The carriage of a DN500 vacuum gate valve needs a backing plate, 50 a year, that presses the gate shut through four toggles and braces on four wheels. From its centre, where a link in front drives it on a 12 mm pin, the toggles sit 194 mm to each side and 122 mm up and down, 12.3 mm thick, 21 mm wide and swinging from 22° to 4°; each carries 8.3 kN on a 12 mm axle that runs out to a 55 mm wheel centred at 251.15 mm, and four 55 mm guide wheels turn in front on 12 mm pins at 234.7 and 70 mm. A spring guide hangs on two M8 screws, 32 mm apart and 67.8 mm below centre, with a 31 mm spring under it whose axis is 15.5 mm in front of the plate; the plate is baked at 150 °C, and each newton of its weight costs the piston up to 5.4 N.

Toggles push at 194 mm and wheels push back at 251 mm, so the plate bends with 2 × 8,300 × 57.15 = 950 N·m. I use 25 mm 304 plate, ground flat, then milled and reamed.

Two 130 mm windows take out 5.2 kg, which matters when the piston feels the weight 5.4 times over. They leave 170 mm of plate, and 950,000 / 17,700 = 54 MPa.

Each toggle swings in a 14.3 × 42 mm slot, with 1 mm at each side for a washer. The axle bores enter from the plate's edges, 78 mm deep, and cross the slots, so each axle is held on both sides of its toggle. Cross holes take M8 set screws that lock the axles, and 6.6 mm holes vent the bore ends.

The plate is 488 mm wide at the load wheels, which run just outside it. Between them it widens to 512 mm, leaving 15 mm of metal outside the guide pins. A 2.5 mm deep flute clears the spring.

The model, in CadQuery:

```python
"""Frame."""

from math import acos, degrees, radians, sin
import cadquery as cq

CLEAR = {5: 5.8, 6: 6.6, 8: 9, 10: 11, 12: 13.5}
FLANGE_D = 610
SEAT_H = 1.5
PORT_Z = FLANGE_D / 2
CASE_W = 560
CASE_Z = 14
GAP = 112
EDGE_T = 12.7
INNER_X = CASE_W / 2 - EDGE_T
INNER_Y = GAP / 2
SEAT_Y = INNER_Y - SEAT_H
PIN = 12
LINK_T = 12.3
LINK_GAP = 1
SLOT = LINK_T + 2 * LINK_GAP
GATE_T = 24
SEAT_GAP = 0.1
GATE_PIN_Z = 9
POCKET_L = 42
GATE_Y = -SEAT_Y + SEAT_GAP + GATE_T
RIGHT_WEB = 5
WHEEL_D, WHEEL_PLAY, GUIDE_Z = 55, 0.2, 70
TOGGLE_L = 59.2
TOGGLE_X = 194
TOGGLE_Z = 122
FRAME_W, FRAME_H, FRAME_T, HUB_X, HUB_Z, FRAME_R = 512, 300, 25, 244, 82, 8
WINDOW_D, WINDOW_X, AXLE_HOLE_L, DRAIN_X, DRAIN_D = 130, 125, 78, 170, 6.6
LOCK_X = 223
PLUNGER_HEAD = 50
ANVIL_H = 12.7
BLOCK_H = 36
BLOCK_HOLES = 32
SPRING_L = 134
FLUTE_W, FLUTE_L, FLUTE_H = 18, 72, 2.5
AXLE_Y = LINK_T / 2 + LINK_GAP + FRAME_T / 2
GUIDE_X = INNER_X - RIGHT_WEB - WHEEL_PLAY / 2 - WHEEL_D / 2
GATE_PIN_Y = GATE_Y - GATE_PIN_Z
TOGGLE_ANGLE = degrees(acos((AXLE_Y - GATE_PIN_Y) / TOGGLE_L))
FRAME_Z = PORT_Z + TOGGLE_L * sin(radians(TOGGLE_ANGLE))
PLUNGER_Z = CASE_Z + EDGE_T + ANVIL_H
BLOCK_Z = PLUNGER_Z + PLUNGER_HEAD + SPRING_L + BLOCK_H / 2
CORNERS = [(-1, -1), (1, -1), (-1, 1), (1, 1)]
FLUTE_Z = BLOCK_Z - FRAME_Z - (BLOCK_H + FLUTE_L) / 2

frame = (
    cq.Workplane("XY")
    .box(2 * HUB_X, FRAME_H, FRAME_T)
    .union(cq.Workplane("XY").box(FRAME_W, 2 * HUB_Z, FRAME_T))
    .edges("|Z")
    .filter(lambda e: abs(e.Center().x) < HUB_X + 1)
    .fillet(FRAME_R)
    .edges("|Z")
    .filter(lambda e: abs(e.Center().x) > FRAME_W / 2 - 1)
    .fillet(2)
)

pockets = (
    cq.Workplane("XY")
    .rarray(2 * TOGGLE_X, 2 * TOGGLE_Z, 2, 2)
    .box(SLOT, POCKET_L, FRAME_T)
    .edges("|Z")
    .fillet(5)
)

frame = (
    frame.cut(pockets)
    .faces(">Z")
    .workplane(origin=(0, 0, 0))
    .pushPoints([(-WINDOW_X, 0), (WINDOW_X, 0)])
    .hole(WINDOW_D)
    .pushPoints([(0, 0)] + [(sx * GUIDE_X, sy * GUIDE_Z) for sx, sy in CORNERS])
    .hole(PIN)
    .rarray(2 * DRAIN_X, 2 * TOGGLE_Z, 2, 2)  # vents of the axle holes
    .hole(DRAIN_D)
    .pushPoints([(s * BLOCK_HOLES / 2, BLOCK_Z - FRAME_Z) for s in (-1, 1)])
    .hole(CLEAR[8])
)

flute = (  # clears the spring
    cq.Workplane("XY", origin=(0, FLUTE_Z, FRAME_T / 2 - FLUTE_H))
    .box(FLUTE_W, FLUTE_L, FLUTE_H, centered=(True, True, False))
    .edges("|Z")
    .fillet(5)
)
frame = frame.cut(flute)

for s in (-1, 1):
    axle_holes = (
        cq.Workplane("YZ", origin=(s * HUB_X, 0, 0))
        .pushPoints([(-TOGGLE_Z, 0), (TOGGLE_Z, 0)])
        .circle(PIN / 2)
        .extrude(-s * AXLE_HOLE_L)
    )
    lock_holes = (
        cq.Workplane("XZ", origin=(0, s * FRAME_H / 2, 0))
        .pushPoints([(-LOCK_X, 0), (LOCK_X, 0)])
        .circle(8 / 2)
        .extrude(s * (FRAME_H / 2 - TOGGLE_Z))
    )
    frame = frame.cut(axle_holes).cut(lock_holes)

result = frame
```
